A brushless drive in a polar rover needs its rear end closed against meltwater and blown snow at −40 °C; six are needed a year. Measured from the rear face of the motor's end bell, a 116 mm barrel made of several joined housings runs 102 mm forward to a 124 mm shoulder, with an O-ring groove (113 mm floor, 2 mm cord) 94 to 97 mm forward. Behind the face stand a brake, 87 mm across and 36.3 mm long, and a shaft magnet that ends at 38.9 mm. The part also carries a 44 mm encoder board, 1.6 mm thick, with two M3 screws 34 mm apart; the board lies 2.5 mm behind the magnet on 7 mm spacers. The bell has three M5 threads on a 104 mm circle, and the motor's lead leaves it at 42.5 mm radius, 30° round from one of them, for an M20 × 1.5 cable fitting.

Every joint of the barrel is a possible leak, so one long skirt reaches over all of them to a single O-ring. The cover is turned from 6061 bar and anodised, 157.5 mm long.

- **Skirt:** its 116.2 mm bore leaves 1.6 mm over the groove's floor, which squeezes the 2 mm cord by a fifth. It ends 0.5 mm short of the shoulder, so the cover seats on the bell alone.
- **Rear chamber:** the bore narrows to 110 mm, and the step bears on the bell. Beside the 87 mm brake this leaves 11.5 mm for the motor's lead.
- **Floor:** its inner face lies 50 mm behind the bell, which puts the board on its spacers at the right distance from the magnet. At 6 mm it is thick enough for the M3 threads and the M20 fitting.

The wall is 3 mm round the chamber and 3.9 mm at the skirt. All five screw holes lead into the chamber and need sealing.

The part in CadQuery (millimetres):

```python
"""Drive cover. The rear face of the motor's end bell is at z = -172, and +Z points forward."""

import cadquery as cq

DRIVE_D = 124
MOTOR_D = 116
DRIVE_PCD = 100
BRAKE_Z = -172
COVER_Z = -228
BOARD_PITCH = 34
GLAND_R = 42
SKIRT_Z = -70
COVER_BORE = 110
CLEAR = {3: 3.4, 4: 4.5, 5: 5.5, 6: 6.6, 8: 9, 10: 11, 12: 13.5}


def make_drive_cover():
    edge = 0.5  # lead-in chamfer
    floor_z = COVER_Z + 6
    step_z = BRAKE_Z - 6
    rim_z = SKIRT_Z - 0.5
    motor_r = MOTOR_D / 2
    drive_r = DRIVE_D / 2
    bore_r = COVER_BORE / 2
    skirt_r = (MOTOR_D + 0.2) / 2

    cover = (
        cq.Workplane("XZ")
        .polyline([
            (0, COVER_Z),
            (motor_r - edge, COVER_Z),
            (motor_r, COVER_Z + edge),
            (motor_r, step_z),
            (drive_r - edge, step_z),
            (drive_r, step_z + edge),
            (drive_r, rim_z - edge),
            (drive_r - edge, rim_z),
            (skirt_r + edge, rim_z),
            (skirt_r, rim_z - edge),
            (skirt_r, BRAKE_Z),
            (bore_r + edge, BRAKE_Z),
            (bore_r, BRAKE_Z - edge),
            (bore_r, floor_z),
            (0, floor_z),
        ])
        .close()
        .revolve(360, (0, 0), (0, 1))
    )
    return (
        cover.copyWorkplane(cq.Workplane("XY", origin=(0, 0, floor_z)))
        .polarArray(DRIVE_PCD / 2 + 2, 0, 360, 3)
        .hole(CLEAR[5])
        .pushPoints([(0, GLAND_R)])
        .hole(20)  # M20 x 1.5 for the gland or socket
        .pushPoints([(-BOARD_PITCH / 2, 0), (BOARD_PITCH / 2, 0)])
        .hole(3)
    )


result = make_drive_cover()
```
